Between a servo and the gripper of a small robot sits a short neck that turns the hand. Heights run from the face of the servo's round horn, 20 mm across, with four M3 threads on a 7 mm radius; the head of its centre screw, 5.7 mm across, stands 1.65 mm proud. A bearing, 20 x 27 x 4 mm with an inner ring 22.3 mm across, is clamped in the wrist housing from 3.4 to 7.4 mm and must set the neck's height. The housing is 24.5 mm wide inside up to 8.6 mm, then narrows to 20.6 mm at 10.6 mm and ends at 15.9 mm. The palm's face lies at 18.4 mm; its two long M3 screws reach through to the horn, and two 3 mm dowels, 10 mm long, enter 3.5 mm into it. The servo gives up to 1.9 N m, and the hand tilts the neck with 0.12 N m. Ten a year.

The bearing decides this part, because it carries the hand's side load and sets its height. The seat is milled to 20.08 mm after printing, and the bearing stops against a collar 22.3 mm across, the width of its inner ring.

PETG is tough enough for a part clamped between horn and palm. It prints palm face down. The collar grows out of the neck through a cone, so it needs no support, and the same cone clears the narrowing housing.

Past the housing the neck widens to 24 mm, which gives the palm a broader face. A 5.8 mm bore runs right through and centres the hub on the horn screw's head.

Two 3.2 mm holes pass the palm's screws. Between them two dowel holes, drilled 6.5 mm deep, fix the palm's angle and help the screws against 1.9 N m. On a 7 mm radius that is 68 N each if all four share it. At the horn the two screws take it alone, 136 N each.

The model, in CadQuery:

```python
"""Roll hub. The neck between the roll servo's horn and the palm; its bore centres it on the head of the horn's screw.

z = 0 lies at the wrist's hinge, 69.1 mm below the horn's face; z points toward the palm.
"""

import math
import cadquery as cq

PRESS = 0.08  # bearing seats are cut after printing, and are tighter by this
LEAD_IN = 0.4
PIVOT_HOLE = 3.2
B6704 = (20, 22.3, 27, 4)
DOWEL_HOLE = 3.1
HORN_PCD = 14
HORN_TOP = 16.6
WRIST_END = 85
ROLL_SERVO_Z = 52.5
ROLL_BEARING_Z = 72.5
NECK_D, HUB_DOWEL_DEPTH = 24, 6.5
FLANGE_Z = (87.5, 91.5)


def polar(r, degrees):
    return r * math.cos(math.radians(degrees)), r * math.sin(math.radians(degrees))


HORN_HOLES = [polar(HORN_PCD / 2, a) for a in (0, 90, 180, 270)]

low, collar = ROLL_SERVO_Z + HORN_TOP, ROLL_BEARING_Z + B6704[3]

# the bearing stops on this collar
stop = (
    cq.Workplane("XZ")
    .polyline([
        (0, collar),
        (B6704[1] / 2, collar),
        (B6704[1] / 2, collar + 1),
        (B6704[0] / 2, collar + 2.2),
        (0, collar + 2.2),
    ])
    .close()
    .revolve(360, (0, 0), (0, 1))
)

hub = (
    cq.Workplane("XY", origin=(0, 0, low))
    .circle((B6704[0] + PRESS) / 2)
    .extrude(WRIST_END + 0.5 - low)
    .faces("<Z")
    .edges()
    .chamfer(LEAD_IN)
    .union(stop)
    .faces(">Z")
    .workplane(origin=(0, 0, 0))
    .circle(NECK_D / 2)
    .extrude(FLANGE_Z[0] - WRIST_END - 0.5)
)

hub = (
    hub.faces(">Z")
    .workplane(origin=(0, 0, 0))
    .hole(5.8)
    .pushPoints(HORN_HOLES[1::2])
    .hole(PIVOT_HOLE)
    .pushPoints(HORN_HOLES[::2])
    .hole(DOWEL_HOLE, HUB_DOWEL_DEPTH)
)

result = hub
```
